- Closes the dry electronics capsule of a toy boat from above. It should mute the view of the electronics, yet pass 2.4 GHz.
- Datum: centre of the capsule on the hull's seam, z up.
- Below: a flat ring at z 1.5, out to radius 33, with a 60 x 1.5 mm O-ring in a groove from radius 29.75 to 31.75. A centring rim of radius 28.3 stands up to z 2.5. Six 2 x 8 mm screws on radius 35, every 60°, need their heads at z 3.5.
- Inside: electronics fill a sphere of radius 27.8 about the datum.
- Outside: the deck's opening is a sphere of radius 30.4.
- A hand may press on it with 110 N. Pool water, sea water and sun.
- 50,000 a year.

Only a thin shell fits between the electronics at 27.8 mm and the deck at 30.4. A sphere of 30 mm radius with a 1.3 mm wall leaves 0.9 mm inside and 0.4 mm outside.

Smoked polycarbonate mutes the electronics, passes the radio, and is tough. It is injection moulded in a polished mould, parted under the flange so that no line crosses the dome.

If a hand spreads 110 N over a 20 mm circle, the membrane stress at its edge is 110/(2π x 29.35 x 1.3 x 0.34²), about 4 MPa.

The flange is 2 mm thick and covers the O-ring out to 33 mm. Six lugs carry the screws at 35 mm, outside the seal, so no screw hole can leak into the capsule. Their 2.2 mm holes are free on the screws, and the lugs' corners are rounded by 1 mm where they meet the rim.

CAD program (OpenSCAD, mm):

```openscad
// Top dome.

$fn = 128;

M2_CLEAR = 2.2;
TOP_R = 30;
DOME_WALL = 1.3;
JOINT_Z = 1.5;
FLANGE_R = 33;
TOP_FLANGE_T = 2;
LUG_R = 35;
LUG_D = 5.4;
LUGS = 6;
LUG_FILLET = 1;

module lug_places() {
    for (k = [0 : LUGS - 1])
        rotate(360 * k / LUGS) children();
}

module shell() {
    rotate_extrude()
        intersection() {
            difference() {
                circle(TOP_R);
                circle(TOP_R - DOME_WALL);
            }
            translate([0, JOINT_Z]) square(TOP_R);
        }
}

module flange() {
    difference() {
        // Round the inner corners where the lugs meet the rim
        offset(r = -LUG_FILLET) offset(delta = LUG_FILLET) {
            circle(FLANGE_R);
            lug_places()
                hull() {
                    translate([TOP_R, 0]) circle(d = LUG_D);
                    translate([LUG_R, 0]) circle(d = LUG_D);
                }
        }
        lug_places()
            translate([LUG_R, 0]) circle(d = M2_CLEAR);
        // The inner edge lies within the dome wall
        circle(TOP_R - DOME_WALL / 2);
    }
}

union() {
    shell();
    translate([0, 0, JOINT_Z])
        linear_extrude(TOP_FLANGE_T) flange();
}
```
